Needed at 800 a year, this fixed axle carries two small ball bearings on which the arch of a camera gimbal rolls to and fro. Measured from its middle, the bearings, of 5 mm bore and 3 mm width with inner rings 6.2 mm across, start at ±18.75 mm; a 1.75 mm collar follows each, and then the inner face of a sheet-metal leg at ±23.5 mm, where an M3 screw through a 3.2 mm hole has to clamp leg, collar and inner ring together. The arch's edge runs 4.5 mm from the axle's centre line, and the axle takes up to about 65 N, shared by both bearings, when the roll drive stalls; one axle in four also anchors a pushrod, which then pulls sideways with 62 N, 31.5 mm from the middle. It works outdoors in dry air.

The clamping chain sets the lengths. Bearing and collar together take 4.75 mm, so each journal is 4.55 mm long and ends 0.2 mm short of the leg. The screw then squeezes the inner ring against the shoulder and does not bottom on the axle.

The journals are 4.98 mm, so that a bearing slides on by hand and can be bonded. The shoulders are 6 mm across, inside the 6.2 mm inner ring, and so never touch the part that turns.

Half of 65 N acts 3.25 mm from each leg, which makes about 106 N mm, or some 10 MPa in the journal round its M3 thread. The pushrod is worse: 62 N acts 8 mm beyond the leg's inner face, and its 496 N mm make about 47 MPa. 6061 is still ample. Between the thick ends the axle is waisted to 5 mm. Each end is tapped 8 mm deep. The axle is turned from 8 mm bar and anodised gold.

CAD program (build123d, mm):

```python
"""Roller axle."""

from build123d import *

M3 = 3
M3_CORE = 2.5
LEAD_IN = 0.3
SHEET = 1.5
SADDLE_W = 50
PLATE, ARCH_GAP = 2, 38
STANDOFF_END = 6
STANDOFF_TAPER = 1.2
TAP_DEPTH, DRILL_DEPTH = 8, 10
BEARING_W = 3
FLANGE_T = 0.6
END_PLAY = 0.15  # between each flange and its plate
AXLE_D = 6
AXLE_WAIST = 5
JOURNAL_D, NIP = 4.98, 0.2  # a bearing slides on by hand; its journal ends short, so that the end screw clamps the inner ring
LEG_X = SADDLE_W / 2 - SHEET  # inner face of the saddle's legs
ARCH_X = ARCH_GAP / 2 + PLATE  # outer face of the arch
ROLLER_X = ARCH_X + END_PLAY + FLANGE_T - BEARING_W


def post_side(length, end_d, waist_d, journal):
    """(radius, height) along the upper half of a post with thick ends, here the axle; journal: the length of a bearing seat beyond each end."""
    half, tip = length / 2, length / 2 + journal
    tip_r = (JOURNAL_D if journal else end_d) / 2
    side = [(waist_d / 2, half - STANDOFF_END - STANDOFF_TAPER), (end_d / 2, half - STANDOFF_END)]
    side += [(end_d / 2, half), (tip_r, half)] if journal else []
    return side + [(tip_r, tip - LEAD_IN), (tip_r - LEAD_IN, tip)]


def tapped_end(tip):
    """(radius, height) down a blind M3 hole."""
    return [(M3 / 2, tip), (M3 / 2, tip - TAP_DEPTH), (M3_CORE / 2, tip - TAP_DEPTH), (M3_CORE / 2, tip - DRILL_DEPTH), (0, tip - DRILL_DEPTH - 0.3 * M3_CORE)]


AXLE_SIDE = post_side(2 * ROLLER_X, AXLE_D, AXLE_WAIST, LEG_X - NIP - ROLLER_X)
side = AXLE_SIDE

half = side + tapped_end(side[-1][1])
with BuildPart() as post:
    with BuildSketch(Plane.XZ):
        Polygon(*half, *[(r, -z) for r, z in reversed(half)], align=None)
    revolve(axis=Axis.Z)

result = post.part
```
